The cast aluminium frame of a small vehicle is shallow between its two drive wheels, and the wheels' load bends it there. Design the member that ties the two sides together above the floor. Take the vehicle's centre line and the height of the seats as datum. Each side offers a level seat from x = 171 to 208 mm, which ends in an upright shoulder at 208. The seats have M8 threads at x = 180 and 199, 17 mm deep. The bending arrives as up to 12 kN of compression between the shoulders. The member also carries two cable clamps, centred at x = ±76 with M5 screws 47 mm apart, and a one-screw M5 cable clip at x = ±163. There is room for 30 mm fore and aft and 22 mm upward. Temperatures run from 5 to 40 °C. Build rate: 1,500 a year, one per vehicle.

Compression decides the section. A bar 25 wide and 20 high, 416 mm long and taken as pinned at its ends, buckles at π² x 69,000 x 16,667 / 416² = 66 kN, over five times the load. Through the 9 mm screw holes, 16 x 20 mm is left, which gives 38 MPa.

The bar is 6061-T6 because the frame is aluminium too. Over 20 K a steel one would grow 0.08 mm less than the frame, about as much as the fit between the shoulders. That fit is 0.1 mm: the bar is 415.9 long, drops in by hand, and butts as soon as the frame bends. Its lower end edges have 1 mm chamfers to clear the corners of the seats.

It is sawn from flat bar, and both ends are milled in the set-up that drills the four M8 clearance holes. Six M5 threads in the top take the clamps and clips.

CAD program (build123d, mm):

```python
"""Axle beam."""

from functools import cache
from build123d import *

SIDES = (1, -1)  # left, right
UP = (0, 0, 1)
CLEARANCE = {3: 3.4, 4: 4.5, 5: 5.5, 6: 6.6, 8: 9, 10: 11}
PITCH = {3: 0.5, 4: 0.7, 5: 0.8, 6: 1, 8: 1.25, 10: 1.5, 12: 1, 20: 2.5}
LEAD_IN = 0.5
BEAM = (25, 20)
BEAM_Y = 77
BEAM_X = 208
BEAM_PLAY = 0.1
BEAM_BOLTS = [(s * x, BEAM_Y) for s in SIDES for x in (180, 199)]
CLAMP_HOLES = 23.5
CLAMP_THREAD_L = 11
HINGE_CLAMP_X = 76
BEAM_CLIP_X = 163
BEAM_CLIPS = [(s * BEAM_CLIP_X, BEAM_Y) for s in SIDES]


def clamp_bolts(*clamps):
    return [(x + s * CLAMP_HOLES, y) for x, y in clamps for s in SIDES]


def hinge_clamps(y):
    return [(s * HINGE_CLAMP_X, y) for s in SIDES]


def on(point, way=UP, across=None):
    """A place whose z points along way."""
    return Location(Plane(point, x_dir=across, z_dir=way))


def outline(points, radius=0, plane=Plane.XY):
    """A polygon with round corners."""
    with BuildSketch(plane) as sketch:
        with BuildLine():
            FilletPolyline(*points, radius=radius, close=True) if radius else Polyline(*points, close=True)
        make_face()
    return sketch.sketch


@cache
def hole(d, depth, sink=0, counterbore=None, blind=False):
    """A hole down from z = 0, with a countersink's diameter or a counterbore's (diameter, depth); a blind one ends in the drill's point."""
    r = d / 2
    mouth = [(sink / 2, 0), (r, r - sink / 2)] if sink else [(r, 0)]
    if counterbore:
        mouth = [(counterbore[0] / 2, 0), (counterbore[0] / 2, -counterbore[1]), (r, -counterbore[1])]
    return Solid.revolve(outline([(0, 0), *mouth, (r, -depth), (0, -depth - 0.6 * r * blind)], plane=Plane.XZ).face(), 360, Axis.Z)


@cache
def tapped(thread, depth):
    """A blind tapped hole, drilled three pitches deeper than its thread."""
    core, bottom = (thread - PITCH[thread]) / 2, -depth - 3 * PITCH[thread]
    section = [(0, 0), (thread / 2, 0), (thread / 2, -depth), (core, -depth), (core, bottom), (0, bottom - 0.6 * core)]
    return Solid.revolve(outline(section, plane=Plane.XZ).face(), 360, Axis.Z)


def drill(places, d, depth, **mouth):
    add([hole(d, depth, **mouth).moved(place) for place in places], mode=Mode.SUBTRACT)


def tap(places, thread, depth):
    add([tapped(thread, depth).moved(place) for place in places], mode=Mode.SUBTRACT)


def at_height(points, z, way=UP):
    return [on((*p, z), way) for p in points]


def beam_threads():
    """For the cables' clamps and clips."""
    return at_height([*clamp_bolts(*hinge_clamps(0)), *((x, 0) for x, y in BEAM_CLIPS)], BEAM[1])


with BuildPart() as part:
    Box(2 * BEAM_X - BEAM_PLAY, *BEAM, align=(Align.CENTER, Align.CENTER, Align.MIN))
    chamfer(part.edges().filter_by(Axis.Y).group_by(Axis.Z)[0], 2 * LEAD_IN)
    drill(at_height([(x, 0) for x, y in BEAM_BOLTS], BEAM[1]), CLEARANCE[8], BEAM[1])
    tap(beam_threads(), 5, CLAMP_THREAD_L)

result = part.part
```
